- Shelf for the autopilot and its companions in a survey aircraft.
- Hangs between two side frames, 154 mm apart and 3 mm thick, with slots of 16.2 × 3.2 mm. Datum: centreline and the front face of the bulkhead behind. The slots lie 59 and 119 mm ahead of it.
- Two wing tubes cross above, 27 mm thick at 155 mm and 14 mm thick at 35 mm ahead. The autopilot on its dampers is 26 mm high and must stand between them.
- Autopilot: 45 × 82 mm, 75 g, centred 92 mm ahead, on four 12 mm dampers at 30 × 66 mm.
- Beside it: regulator 30 × 50 mm, receiver 22 × 40 mm and a backup battery, 89 g together.
- A bar that keeps the main batteries down, 3.9 kg together, is glued underneath, 74 mm ahead. Its ends are glued to the side frames too.
- 150 a year; dry, vibrating.

The equipment weighs only 164 g, and the batteries' bar has its own hold on the frames, so stiffness and easy location matter more than strength. I use 3 mm birch plywood, laser-cut. It fits the frames' slots directly and takes glue and double-sided tape.

The deck is 154 mm wide and 135 mm long. It ends 2 mm short of the bulkhead and just behind the front wing tube. Two 16 mm tabs on each side reach 3 mm into the frames and set its height.

The autopilot's dampers leave the middle free, so a 36 × 44 mm window goes there. A second window, 120 × 24 mm, lies near the rear edge, where nothing stands. Both save weight, and their 10 mm corners keep cracks from starting. The regulator, receiver and backup battery keep solid wood under them for their tape.

CAD program (CadQuery, mm):

```python
"""Avionics deck. x = 0 is the centreline; y runs aft, and the front face of the bulkhead behind is at y = 245; z = 0 is the underside."""

import cadquery as cq

PLY = 3
TAB = 16
FRAME_X = 77
AVIONICS_Y = (108, 243)
AVIONICS_TABS = (126, 186)
AUTOPILOT_Y = 153

y0, y1 = AVIONICS_Y


def rounded_opening(y, width, height):
    return (
        cq.Workplane("XY", origin=(0, y, 0))
        .rect(width, height)
        .extrude(PLY)
        .edges("|Z")
        .fillet(10)
    )


tabs = (
    cq.Workplane("XY")
    .pushPoints([(0, y) for y in AVIONICS_TABS])
    .rect(2 * (FRAME_X + PLY), TAB)
    .extrude(PLY)
)

deck = (
    cq.Workplane("XY", origin=(0, (y0 + y1) / 2, 0))
    .rect(2 * FRAME_X, y1 - y0)
    .extrude(PLY)
    .union(tabs)
    .cut(rounded_opening(y1 - 22, 120, 24))
    .cut(rounded_opening(AUTOPILOT_Y, 36, 44))
)

result = deck
```
